Pistons in an electronic pipette are pushed down by a motor whose Tr3.5 x 1 stainless screw hangs 25.4 mm below the motor plate; design the nut that rides on it, 3,000 a year, for 18 N of thrust and a stroke of 18.5 mm. Distances count down from the plate's underside, which is the upper stop: at the top of the stroke the nut must reach a pushrod at 27.5 mm, whose flat 8 mm head carries a centring cone 4.7 mm wide at its base and 1.1 mm high. Guide faces 7.8 mm apart and 13 mm deep, which open by 0.6 degrees a side from the middle toward both ends, stop it from turning, a 12.6 mm round hole follows from 26 mm down, and at 28.3 mm begins a tube, 9.6 mm inside and 12.3 outside, which the pushrod's drive enters and whose rim is the lower stop.

The nut has to be wide where it is guided and slim where it enters the tube, so it is a keyed head on a long hollow foot. Acetal slides well on stainless steel, and the thread is greased.

The head is 7.4 x 9.4 mm and 9.8 high. Its corners pass the 12.6 mm hole but land on the tube's rim after 28.3 - 9.8 = 18.5 mm, which makes the lower stop. In its guides it can turn by some 7 degrees when the motor reverses. At 1 mm a turn that is about 0.02 mm of height.

The foot is 17.7 mm long and tapers from 7.2 to 6.8 mm outside. Its bore, 4.5 mm widening to 4.9, clears the screw and centres the pushrod's cone. At its end 18 N act on 18 mm², or 1 MPa.

At the bottom of the stroke 6.9 mm of thread still engage. The nut is moulded with a pilot hole, then drilled and tapped.

The part in FreeCAD (millimetres):

```python
"""Drive nut. A keyed head over z = 0, tapped Tr3.5 x 1 and greased, and a tube that bears on the pushrod.

z points up. The three heights below are the pipette's own: BULKHEAD_Z is the motor plate's underside,
NECK_TOP the rim that makes the lower stop, and PUSHROD_TOP the pushrod's flat head at the top of the stroke.
"""

import FreeCAD as App
import Part
from FreeCAD import Vector
from math import pi, radians, tan

RIB_DRAFT = 0.6
STROKE = 18.5
NECK_TOP = 134.2
PUSHROD_TOP = 135
BULKHEAD_Z = 162.5
SCREW_D = 3.5
SLIDER_W, SLIDER_D, SLIDER_TUBE_D, SLIDER_BORE = 7.4, 9.4, 7.2, 4.5
SLIDER_HEAD_Z = NECK_TOP + STROKE


def lean(length, angle=RIB_DRAFT):
    return abs(length) * tan(radians(angle))


def rounded_rectangle(w, d, r, z):
    """Wire of a w x d rectangle with corners of radius r, centred on the z axis."""
    x, y = w / 2 - r, d / 2 - r
    arcs = []
    for i, (cx, cy) in enumerate([(x, y), (-x, y), (-x, -y), (x, -y)]):
        circle = Part.Circle(Vector(cx, cy, z), Vector(0, 0, 1), r)
        arcs.append(Part.Arc(circle, i * pi / 2, (i + 1) * pi / 2))
    edges = []
    for arc, following in zip(arcs, arcs[1:] + arcs[:1]):
        edges.append(arc.toShape())
        edges.append(Part.LineSegment(arc.EndPoint, following.StartPoint).toShape())
    return Part.Wire(edges)


height = BULKHEAD_Z - SLIDER_HEAD_Z
inset = lean(height)
head = Part.makeLoft([
    rounded_rectangle(SLIDER_W, SLIDER_D, 0.5, 0),
    rounded_rectangle(SLIDER_W - 2 * inset, SLIDER_D - 2 * inset, 0.5 - inset, height),
], True, True)

foot = PUSHROD_TOP - SLIDER_HEAD_Z
tube = Part.makeCone(SLIDER_TUBE_D / 2 - lean(foot), SLIDER_TUBE_D / 2, -foot, Vector(0, 0, foot))
bore = Part.makeCone(SLIDER_BORE / 2 + lean(foot), SLIDER_BORE / 2, -foot, Vector(0, 0, foot))
screw_hole = Part.makeCylinder(SCREW_D / 2, height)

nut = head.fuse(tube).removeSplitter()
nut = nut.cut(bore).cut(screw_hole)

result = nut
Part.show(result)
```
